This shaft carries a feed roll on one end and a worm gearbox on the other, and drives a second roll by chain. Positions run along its axis from the roll's middle.

| Neighbour | Position, mm |
|---|---|
| Roll hub, bore 25, key 8 × 7 × 20 | −20 to 20 |
| Washer 6 mm thick, then M16 lock nut | from −20 outward |
| Loose spacer | 20 to 33 |
| Two 6005 bearings, 25 × 47 × 12, inner ring 32 across | 33 to 45, 85 to 97 |
| Sprocket, bore 25, key 8 × 7 × 20 at 116 | 102 to 130 |
| Gearbox hub, bore 18, key 6 × 6 × 32 at 215 | 176 to 254 |
| Washer and M8 screw that hold the gearbox on | at 254 |

- Torque: 45 N m from the gearbox, either way.
- Across the shaft: 1 kN at the roll, 750 N of chain pull at 126, 340 N from the gearbox's weight and torque arm at 215.
- Speed: up to 50 rpm.
- The bearings go on from both ends.
- One a year.

The neighbours set the diameters, and C45 carries the load with room to spare. At the gearbox key the 18 mm shaft is cut 3.5 mm deep. Counting only the 14.5 mm left, 45 N m gives 75 MPa of shear. Chain and gearbox bend it most, at the second bearing: 750 × 35 + 340 × 124 = 68 N m at worst, or 45 MPa.

A 30 mm collar between the bearings locates both inner rings, so each bearing slides on from its own end. The seats are ground to 25.01 mm. Beside them the shaft is 24.97 mm, so the bearings, roll and sprocket pass freely.

Two ends are deliberately short. The 25 mm part stops at −19 mm, 1 mm inside the roll, so the nut clamps roll, spacer and bearing and not the shaft's shoulder. The tail stops at 253 mm, 1 mm inside the gearbox hub, so the M8 screw pulls the hub tight.

It is turned from both ends, with a relief groove behind the M16 thread. All three keyways are milled in line.

The model, in CadQuery:

```python
"""Drive shaft."""

import cadquery as cq

PITCH = {3: 0.5, 4: 0.7, 5: 0.8, 6: 1, 8: 1.25, 10: 1.5, 12: 1.75, 16: 2}
PLATE_T, PLATE_Y, STAY_L = 15, 30, 40
INNER_Y0, INNER_Y1 = PLATE_Y + PLATE_T, PLATE_Y + PLATE_T + STAY_L
EDGE_TAP = 18
EDGE_DRILL = 22
SHAFT_D = 25
BEARING_W = 12
SEAT_D, SLIP_D, COLLAR_SHAFT_D = SHAFT_D + 0.01, SHAFT_D - 0.03, 30  # k5 seat; slip fit of roll and sprocket
NOSE_END_Y, NOSE_Y, RELIEF_D, RELIEF_L = -49, -19, 13, 4
KEY, KEY_SINK, ROLL_KEY_Y, SPROCKET_KEY_Y = (8, 7, 20), 4, 0, 116  # DIN 6885
GEAR_Y = 215
GEAR_HUB = 78
GEAR_BORE = 18
GEAR_KEY = (6, 6, 32)
GEAR_KEY_SINK = 3.5
GEAR_END_GAP = 1


def steps(rows, edge=0.5):
    """Half section of a stepped shaft from rows of (diameter, from, to), every outer edge broken."""
    sizes, points = [0, *(row[0] for row in rows), 0], [(0, rows[0][1])]
    for before, (d, z0, z1), after in zip(sizes, rows, sizes[2:]):
        points += [(d / 2 - edge, z0), (d / 2, z0 + edge)] if d - before > 2 * edge else [(d / 2, z0)]
        points += [(d / 2, z1 - edge), (d / 2 - edge, z1)] if d - after > 2 * edge else [(d / 2, z1)]
    return cq.Workplane("XZ").polyline(points + [(0, rows[-1][2])]).close()


def blind_tap(size, thread=EDGE_TAP, drilled=EDGE_DRILL):
    """The room that a tapped blind hole takes under z = 0."""
    core = round(size - PITCH[size] + 0.01, 1) / 2
    return (
        cq.Workplane("XZ")
        .polyline([(0, 0), (0, -drilled - 0.6 * core), (core, -drilled), (core, -thread), (size / 2, -thread), (size / 2, 0)])
        .close()
        .revolve(360, (0, 0), (0, 1))
    )


NOSE = [(16, NOSE_END_Y, NOSE_Y - RELIEF_L), (RELIEF_D, NOSE_Y - RELIEF_L, NOSE_Y), (SLIP_D, NOSE_Y, INNER_Y0 - BEARING_W)]
JOURNALS = [(SEAT_D, INNER_Y0 - BEARING_W, INNER_Y0), (COLLAR_SHAFT_D, INNER_Y0, INNER_Y1), (SEAT_D, INNER_Y1, INNER_Y1 + BEARING_W)]
ROLL_KEYWAY = (KEY, SHAFT_D / 2 - KEY_SINK, ROLL_KEY_Y)  # the key, its floor from the axis, its middle
SPROCKET_KEYWAY = (KEY, SHAFT_D / 2 - KEY_SINK, SPROCKET_KEY_Y)
GEAR_KEYWAY = (GEAR_KEY, GEAR_BORE / 2 - GEAR_KEY_SINK, GEAR_Y)
TAIL_END = GEAR_Y + GEAR_HUB / 2 - GEAR_END_GAP


def shaft(rows, keyways):
    """z runs along the shaft, from the roll's middle toward the gearbox; the keyways face +x."""
    piece = steps(rows).revolve(360, (0, 0), (0, 1))
    for (wide, high, long), floor, middle in keyways:
        piece = piece.cut(cq.Workplane("YZ", origin=(floor, 0, middle)).slot2D(long, wide, 90).extrude(high))
    return piece


hub = GEAR_Y - GEAR_HUB / 2
tail = [(SLIP_D, INNER_Y1 + BEARING_W, hub), (GEAR_BORE - 0.03, hub, TAIL_END)]

result = shaft(NOSE + JOURNALS + tail, [ROLL_KEYWAY, SPROCKET_KEYWAY, GEAR_KEYWAY]).cut(
    blind_tap(8).translate((0, 0, TAIL_END))
)
```
